We need the sliding block that holds one wheel drive of a small indoor robot; 400 a year. Measure from the axle and the gearbox's mounting face.

The gearbox has a 34 mm pilot on the axle and four M5 screws, coming from its side, on a 94 circle at 45°, centred 15 above the axle. The wheel's 30 mm boss reaches back through the block; its disc starts 29 outboard of the face.

The block slides on two upright 12 mm rods, 68 before and behind the axle and 12.5 outboard. Flanged bushes, 18 outside, 12 long with a 24 × 3 flange, go in from above and below. Travel is 8 each way; at mid travel the rubber stops end 2 below the axle. The springs' seats start 78 above it.

From 5 below the axle down, the block runs in a slot 92 long; above that it has 174. At the top of the travel the tyre pushes up with 212 N, 45 outboard of the face.

Two bush bores must be parallel to each other and square to the gearbox's pilot, so this is a machined block: 6061-T6, milled from plate, with both bush seats bored in one setting.

It is 25 mm thick. That leaves 3.5 mm of wall on either side of an 18 mm bore, and 4 mm to the wheel's disc.

The shape is a T. The ears, 166 mm across, start 9 mm above the axle: stop at −2, plus 8 of travel, plus a 3 mm flange. They end at 75, so that the upper flanges meet the spring seats at 78. This puts the bushes 60 mm apart. The tyre pushes 32.5 mm outboard of the rods; at a friction of 0.15 the slide would jam only if they were closer than 2 × 0.15 × 32.5 = 10 mm.

The stem is 84 mm wide, 4 mm clear in its slot on each side. It reaches 30 mm below the axle, because the lower gearbox screws sit at 18. Their threads are 13 mm deep and blind.

CAD program (FreeCAD, mm):

```python
"""Carrier. It lies as on the axle: z outward, x up."""

import math
import FreeCAD as App
import Part
from FreeCAD import Vector

SIDES = (1, -1)  # the two ways along y: one rod lies before the axle, the other behind it
PITCH = {3: 0.5, 4: 0.7, 5: 0.8, 6: 1, 8: 1.25}  # metric coarse threads
CORE = {3: 2.5, 4: 3.3, 5: 4.2, 6: 5, 8: 6.8}  # their tapping drills
LEAD_IN = 0.5
CASTOR_H = 70
WHEEL_D = 150
AXLE_Z = WHEEL_D / 2
GEAR_OFFSET = 15
GEAR_BOLTS = 94
GEAR_TAP = 13
PILOT_D = 34
CARRIER_T = 25
CARRIER_W = 84
CARRIER_LOW = -30
CARRIER_TOP = 75
CARRIER_R = 8
TRAVEL = 8
BUFFER_T = 3
BUSH_D = 18
BUSH_T = 3
EAR_LOW, EAR_W = CASTOR_H + BUFFER_T + TRAVEL + BUSH_T - AXLE_Z, 166
ROD_Y = 68


def sin(degrees):
    return math.sin(math.radians(degrees))


def cos(degrees):
    return math.cos(math.radians(degrees))


def ring(d, count, start, x=0, y=0):
    return [(x + d / 2 * cos(start + 360 * k / count), y + d / 2 * sin(start + 360 * k / count)) for k in range(count)]


GEAR_HOLES = ring(GEAR_BOLTS, 4, 45, x=GEAR_OFFSET)


def tapped(shape, size, depth, places, direction):
    """Blind threads; the tapping drill goes three pitches deeper."""
    for place in places:
        shape = shape.cut(Part.makeCylinder(size / 2, depth, place, direction))
        shape = shape.cut(Part.makeCylinder(CORE[size] / 2, depth + 3 * PITCH[size], place, direction))
    return shape


def upright(shape):
    return [e for e in shape.Edges if e.BoundBox.ZLength > CARRIER_T / 2]


body = Part.makeBox(CARRIER_TOP - CARRIER_LOW, CARRIER_W, CARRIER_T, Vector(CARRIER_LOW, -CARRIER_W / 2, 0))
ears = Part.makeBox(CARRIER_TOP - EAR_LOW, EAR_W, CARRIER_T, Vector(EAR_LOW, -EAR_W / 2, 0))
carrier = body.fuse(ears).removeSplitter()
carrier = carrier.makeFillet(CARRIER_R, [e for e in upright(carrier) if abs(e.CenterOfMass.y) < EAR_W / 2 - 1])
carrier = carrier.makeFillet(2, [e for e in upright(carrier) if abs(e.CenterOfMass.y) > EAR_W / 2 - 1])

carrier = carrier.cut(Part.makeCylinder(PILOT_D / 2, CARRIER_T + 2, Vector(0, 0, -1)))
for s in SIDES:
    start = Vector(EAR_LOW - 1, s * ROD_Y, CARRIER_T / 2)
    carrier = carrier.cut(Part.makeCylinder(BUSH_D / 2, CARRIER_TOP - EAR_LOW + 2, start, Vector(1, 0, 0)))
rims = [e for e in carrier.Edges if isinstance(e.Curve, Part.Circle) and len(e.Vertexes) == 1]
carrier = carrier.makeChamfer(LEAD_IN, rims)
carrier = tapped(carrier, 5, GEAR_TAP, [Vector(x, y, 0) for x, y in GEAR_HOLES], Vector(0, 0, 1))

result = carrier
Part.show(result)
```
